- Closes the brake-fluid reservoir on top of a handlebar master cylinder. It is the face the rider sees most.
- Datum: middle of the reservoir's top. The reservoir is 79 x 35 mm outside with 2.5 mm corners, and its opening is 57 x 29 mm.
- A rubber diaphragm lies between lid and reservoir. Its rim is squeezed to 3 mm, and its middle moves with the fluid level and needs air above it.
- Two M4 button-head screws, heads 7.6 mm across, sit 34.25 mm either side of the middle. They clamp through 7 mm spacers that are 3 mm high.
- Load: the rim's squeeze only. The reservoir stays at air pressure.
- Rain, washing and road salt; mirror-bright.
- 400 a year.

The lid must press evenly on a rubber rim, give the diaphragm room and air, and look good. It is milled from 6061-T6 flat bar from two sides, polished and chromed, which needs no mould at 400 a year.

The plate is 3.5 mm thick with a flat underside for the rim. A raised oval, 57 x 23 mm and 2.5 mm high, makes room for a 3.5 mm deep hollow beneath while 2.5 mm of metal stays above it. That is enough because no line pressure reaches the lid. A groove in the underside, 1.5 mm wide and 1 mm deep, runs from the hollow to the middle of one long edge and vents it, so the diaphragm can sink without drawing a vacuum. A hole through the oval would face straight up: rain and salty wash water would get in, lie on the diaphragm and could run into the brake fluid when the lid is lifted. The lid is fitted with the groove toward the rider, away from the rain that the ride drives at it. The rim is squeezed by 0.7 mm, so where its rubber rises back to its free height in the groove, 0.3 mm stays open; the rim still seals on the reservoir beneath it.

The screw holes are 4.5 mm. Their heads sit 0.8 mm deep in 8.2 mm seats, clear of the oval. The oval's sides slope at 40° and run into the plate with a 4 mm blend that a ball mill can cut.

The model, in OpenSCAD:

```openscad
// Lid. Its origin is the middle of its underside, 3 mm above the reservoir's top.

$fn = 96;

M4_CLEAR = 4.5;
HEAD_SEAT_D = 8.2;
TANK_L = 79;
TANK_W = 35;
EDGE_R = 2.5;
BLEND_R = 4;
LID_T = 3.5;
LID_PROUD = 0.3;
LID_EDGE_R = 1;
LID_SCREW_X = 34.25;
HEAD_SINK = 0.8;
OVAL_L = 57;
OVAL_W = 23;
OVAL_H = 2.5;
OVAL_R = 3;
OVAL_SLOPE = 40;
VENT_W = 1.5; // a groove in the underside, out of the rain; its open end faces the rider
VENT_DEPTH = 1;
HOLLOW_L = 50;
HOLLOW_W = 16;
HOLLOW_DEPTH = 3.5;

eps = 0.01;
ARC_STEPS = 24;

module slot(l, w, h) {
    hull()
        for (x = [-1, 1] * (l - w) / 2)
            translate([x, 0, 0])
                cylinder(d = w, h = h);
}

module plate() {
    r = EDGE_R + LID_PROUD;
    hull()
        for (x = [-1, 1] * (TANK_L / 2 + LID_PROUD - r), y = [-1, 1] * (TANK_W / 2 + LID_PROUD - r))
            translate([x, y, 0])
                rotate_extrude()
                    polygon(concat(
                        [[0, 0], [r, 0]],
                        [for (i = [0 : ARC_STEPS])
                            let (a = 90 * i / ARC_STEPS)
                            [r - LID_EDGE_R + LID_EDGE_R * cos(a),
                             LID_T - LID_EDGE_R + LID_EDGE_R * sin(a)]],
                        [[0, LID_T]]
                    ));
}

// Half of the oval's cross-section, from its middle out; its foot is sunk in the plate
module oval_profile() {
    blend_x = OVAL_W / 2 + BLEND_R * tan(OVAL_SLOPE / 2);
    top_x = OVAL_W / 2 - OVAL_H / tan(OVAL_SLOPE) - OVAL_R * tan(OVAL_SLOPE / 2);
    polygon(concat(
        [[0, LID_T / 2], [blend_x, LID_T / 2]],
        [for (i = [0 : ARC_STEPS])
            let (a = OVAL_SLOPE * i / ARC_STEPS)
            [blend_x - BLEND_R * sin(a), LID_T + BLEND_R - BLEND_R * cos(a)]],
        [for (i = [ARC_STEPS : -1 : 0])
            let (a = OVAL_SLOPE * i / ARC_STEPS)
            [top_x + OVAL_R * sin(a), LID_T + OVAL_H - OVAL_R + OVAL_R * cos(a)]],
        [[0, LID_T + OVAL_H]]
    ));
}

module oval() {
    straight = OVAL_L - OVAL_W;
    for (x = [-1, 1] * straight / 2)
        translate([x, 0, 0])
            rotate_extrude()
                oval_profile();
    rotate([90, 0, 90])
        linear_extrude(height = straight, center = true)
            union() {
                oval_profile();
                mirror([1, 0]) oval_profile();
            }
}

module lid_form() {
    plate();
    oval();
}

module lid() {
    difference() {
        lid_form();

        translate([0, 0, -eps])
            slot(HOLLOW_L, HOLLOW_W, HOLLOW_DEPTH + eps);

        // from the hollow out past the edge
        translate([-VENT_W / 2, -TANK_W, -eps])
            cube([VENT_W, TANK_W, VENT_DEPTH + eps]);

        for (x = [-LID_SCREW_X, LID_SCREW_X])
            translate([x, 0, 0]) {
                translate([0, 0, -eps])
                    cylinder(d = M4_CLEAR, h = LID_T);
                translate([0, 0, LID_T - HEAD_SINK])
                    cylinder(d = HEAD_SEAT_D, h = HEAD_SINK + eps);
            }
    }
}

lid();
```
